Users set a capillary sleeve by pushing it into a PEEK adapter from one side until it meets a stop. This piece is that stop. It screws by hand into the opposite port, stays there while the sleeve is clamped, then comes out again.

From the port's mouth inward: thread 4.83 x 0.794 mm, full to 5.5 mm; cone of 40°, 4.05 mm wide at 5.0 mm; then a bore of 1.62 to 1.685 mm with a flat floor at 11.0 mm. The stop's face has to lie level with that floor, without the screw thrust landing on it. The sleeve pushes with about 1 N, and seating takes about 100 N·mm.

It is used dry at room temperature and never touches the sample. It must not mark the port's cone, which seals later. One goes in every pack, 10,000 a year, so it has to be cheap.

Since it never meets the sample, this can be acetal, which is cheaper than PEEK and softer than the cone it seats on. It is moulded complete, with the thread in two slides.

A 40° cone lies flat in the port's seat and takes the thrust over a wide area. Beyond it a flat-ended pilot, 1.59 mm across, reaches 11.0 mm from the mouth, level with the floor. It has 0.03 mm of play in the tightest bore. Cone and pilot sit in one mould cavity, so the length between them does not depend on how the slides close.

The head is only 7 mm across and 4.5 mm long, which keeps the hand's torque low, and it stops 1 mm clear of the port. It has 52 fine ribs. A 3.6 mm recess and a 1.8 mm blind core hollow out head and stem, so that neither is a thick lump that would sink as it cools.

The part in FreeCAD (millimetres):

```python
"""Gauge plug, standing on the end face of its head at z = 0. Seated, it has the port's mouth at z = 5.5 and the bore's floor at z = 16.5."""

import FreeCAD as App
import Part
from FreeCAD import Vector
from math import pi, radians, sin, tan

RIBS, RIB_DRAFT = 52, 1.7
RIB_DEPTH = 0.45  # of the ribs' spacing
FUNNEL_ANGLE, RECESS_DRAFT, RECESS_ROUND = 90, 1, 1  # the recess cores out the head, and a funnel narrows it to the stem's core
CORE_DRAFT = 0.5
POCKET_DEPTH = 11.0
LARGE_THREAD_D = 4.83
LARGE_SEAT_D, LARGE_SEAT_DEPTH, LARGE_SEAT_ANGLE = 4.05, 5.0, 40  # the standard's cone, from the thread's minor diameter
LARGE_SQUEEZE = 0.21  # the port's own nut, for a 1/16 in tube, has a lip this much wider than its seat; here it only helps to place the thread's end
LARGE_OUT = 11.5  # that nut, when tight, stands this far out of the port
LARGE_NOSE_D, LARGE_LIP_D, LARGE_NOSE_ANGLE = 3.6, 2.1, 27  # that nut's nose; the plug's thread ends at the same depth, and its cone begins at the same width
PLUG_HEAD_D, PLUG_HEAD_L, PLUG_BEVEL = 7.0, 4.5, 0.4  # a small head, which keeps the torque low
PLUG_OUT, PILOT_D = 5.5, 1.59  # the pilot stands in for the 1/16 in tube
PLUG_RECESS_D, PLUG_RECESS_L, PLUG_CORE_D, PLUG_CORE_L = 3.6, 2.5, 1.8, 8.5  # they core out head and stem
AXIS = Vector(0, 0, 1)


def cone_length(wide, narrow, included):
    return (wide - narrow) / 2 / tan(radians(included / 2))


def drafted(d, length, draft):
    return d - 2 * length * tan(radians(draft))


LARGE_NUT_L = LARGE_OUT + LARGE_SEAT_DEPTH + cone_length(LARGE_SEAT_D, LARGE_LIP_D - LARGE_SQUEEZE, LARGE_SEAT_ANGLE)
PLUG_L = PLUG_OUT + POCKET_DEPTH
LARGE_NOSE_L = cone_length(LARGE_NOSE_D, LARGE_LIP_D, LARGE_NOSE_ANGLE)
LARGE_ENGAGED = LARGE_NUT_L - LARGE_NOSE_L - LARGE_OUT
PLUG_THREAD = (PLUG_HEAD_L, PLUG_OUT + LARGE_ENGAGED)


def half_section(*outline):
    """The points of a profile to revolve, from corners given as (diameter, z)."""
    return [Vector(d / 2, 0, z) for d, z in outline]


def stem(thread_d, start, end, nose_d):
    """Corners of a male thread, with its lead-in down to the foot of the nose."""
    return [(thread_d, start), (thread_d, end - (thread_d - nose_d) / 2), (nose_d, end)]


def recess(d, length, hole_d, hole_end):
    """Corners of a head's recess, its funnel, and the drafted hole that runs on from it."""
    floor_d = drafted(d, length, RECESS_DRAFT)
    hole_from = length + cone_length(floor_d, hole_d, FUNNEL_ANGLE)
    return [(0, 0), (d, 0), (floor_d, length), (drafted(hole_d, hole_from - hole_end, CORE_DRAFT), hole_from), (hole_d, hole_end)]


def corner_round(before, corner, after, radius):
    """Start, middle and end of the arc that rounds a corner."""
    a = (before - corner).normalize()
    b = (after - corner).normalize()
    half = a.getAngle(b) / 2
    reach = radius / tan(half)
    middle = corner + (a + b).normalize() * (radius / sin(half) - radius)
    return corner + a * reach, middle, corner + b * reach


def grooves(d, widest_at, end, draft):
    """The square vees between the ribs of a grip that is d across at widest_at; they run from z = 0 to end."""
    depth = RIB_DEPTH * pi * d / RIBS
    run = Vector(end * tan(radians(draft)), 0, end)
    r = drafted(d, widest_at, draft) / 2
    square = Part.makePolygon([Vector(r + depth, 0, 0), Vector(r, depth, 0), Vector(r - depth, 0, 0),
                               Vector(r, -depth, 0), Vector(r + depth, 0, 0)])
    vee = Part.Face(square).extrude(run)
    return [vee.rotated(Vector(), AXIS, (i + 0.5) * 360 / RIBS) for i in range(RIBS)]


end_d = drafted(PLUG_HEAD_D, PLUG_HEAD_L - PLUG_BEVEL, RIB_DRAFT)
cone = [(d, PLUG_OUT + LARGE_SEAT_DEPTH + cone_length(LARGE_SEAT_D, d, LARGE_SEAT_ANGLE)) for d in (LARGE_NOSE_D, PILOT_D)]

# Head, thread, cone and pilot. The cone lies flat in the seat and takes the thrust off the pilot
points = half_section((0, 0), (end_d - 2 * PLUG_BEVEL, 0), (end_d, PLUG_BEVEL), (PLUG_HEAD_D, PLUG_HEAD_L),
                      *stem(LARGE_THREAD_D, *PLUG_THREAD, LARGE_NOSE_D), *cone, (PILOT_D, PLUG_L), (0, PLUG_L))
plug = Part.Face(Part.makePolygon(points + points[:1])).revolve(Vector(), AXIS, 360)
plug = plug.rotated(Vector(), AXIS, 180 / RIBS)  # the seam falls in a groove and leaves every rib whole
plug = plug.cut(grooves(PLUG_HEAD_D, PLUG_HEAD_L, PLUG_HEAD_L, RIB_DRAFT))

# Recess and blind core
points = half_section(*recess(PLUG_RECESS_D, PLUG_RECESS_L, PLUG_CORE_D, PLUG_CORE_L), (0, PLUG_CORE_L + PLUG_CORE_D / 2))
start, middle, end = corner_round(*points[1:4], RECESS_ROUND)
straight = Part.makePolygon([end] + points[3:] + points[:2] + [start])
core = Part.Face(Part.Wire(straight.Edges + [Part.Arc(start, middle, end).toShape()]))
plug = plug.cut(core.revolve(Vector(), AXIS, 360))

result = plug
Part.show(result)
```
